In a telescopic pole, a 34 mm tube slides inside a 42 mm tube with a 38 mm bore (drawn to ±0.08). This part sits on the inner tube near the outer tube's mouth, guides it, and stops it from being pulled out.

- Datum: the flat stop face of the collar at the mouth, with a 34.3 mm hole.
- Two pins stand in the inner tube's wall, opposite each other, 12.5 mm behind the datum at full reach. Their heads are 6 mm across and 1.4 mm high, with a 0.3 mm chamfer round the top, and go in from outside.
- A second guide starts 125 mm behind the datum; the space before it is free.
- Side load about 2 kN with 10 kg on the pole's end. A snatch can pull 880 N against the stop face, once.
- Slides by hand, dry, in rain and grit, and must not score the outer tube.
- 120 a year.

The gap between the tubes is only 2 mm a side, so this is a thin ring. I turn it from acetal tube: it slides dry on anodised aluminium without scoring it.

The bore is 34.15 mm, to slip over the tube. The outside is 37.6 mm, 0.4 mm under the outer bore, which covers the drawing tolerance. A length of 25 mm spreads the side load: 2,000 / (25 × 37.6) = 2.1 MPa on the projected area.

One 6.1 mm hole, drilled straight across at mid-length, takes both pin heads, which key the ring to the tube. The heads stay below its outer surface. In a snatch each head presses with 440 N on about 6.5 mm² of acetal, as only 1.1 mm of its side is straight: 68 MPa. That is at yield, so the heads dent the holes a little until their chamfers bear too, and I accept it for a pull that happens once. The end face sees under 10 MPa against the collar. All four edges have 0.4 mm chamfers.

The part in build123d (millimetres):

```python
"""Middle guide."""

from build123d import *

LEAD_IN = 0.4
BOND = 0.1
TUBE_FIT = 0.15
GUIDE_PLAY = 0.4
TUBE_D, TUBE_WALL = [26, 34, 42, 50], 2
GUIDE_L = 25
GUIDE_HEAD_D = 6
FUNNEL_L, FUNNEL_LIP = 10, 0.8  # only for the second guide, which ends in a funnel; not used here
X = Vector(1, 0, 0)
UP = (Align.CENTER, Align.CENTER, Align.MIN)


def half_section(points):
    """The (radius, z) outline of a turned piece, to revolve about z."""
    return Face(Wire.make_polygon([(r, 0, z) for r, z in points]))


def sleeve(outside, bore, length, edge=LEAD_IN):
    """The half section of a ring with its four edges chamfered."""
    a, b = bore / 2, outside / 2
    return half_section([(a + edge, 0), (b - edge, 0), (b, edge), (b, length - edge), (b - edge, length), (a + edge, length), (a, length - edge), (a, edge)])


def drill(at, way, d, depth, lead=0):
    with Locations(Plane(at, z_dir=way)):
        Cylinder(d / 2, depth, align=UP, mode=Mode.SUBTRACT)
        if lead:
            Cone(d / 2 + lead, d / 2, lead, align=UP, mode=Mode.SUBTRACT)


def guide_d(k):
    return TUBE_D[k + 1] - 2 * TUBE_WALL - GUIDE_PLAY


def funnel_section(k):
    r, b, throat, c, end = guide_d(k) / 2, (TUBE_D[k] + TUBE_FIT) / 2, TUBE_D[k] / 2 - TUBE_WALL, LEAD_IN, GUIDE_L + FUNNEL_L
    return half_section([(b + c, 0), (r - c, 0), (r, c), (r, end), (r - FUNNEL_LIP, end), (throat, GUIDE_L + 1.5), (throat, GUIDE_L), (b, GUIDE_L), (b, c)])


k = 1
funnel = False

with BuildPart() as ring:
    revolve(funnel_section(k) if funnel else sleeve(guide_d(k), TUBE_D[k] + TUBE_FIT, GUIDE_L), Axis.Z)
    drill((-guide_d(k) / 2, 0, GUIDE_L / 2), X, GUIDE_HEAD_D + BOND, guide_d(k))

result = ring.part
```
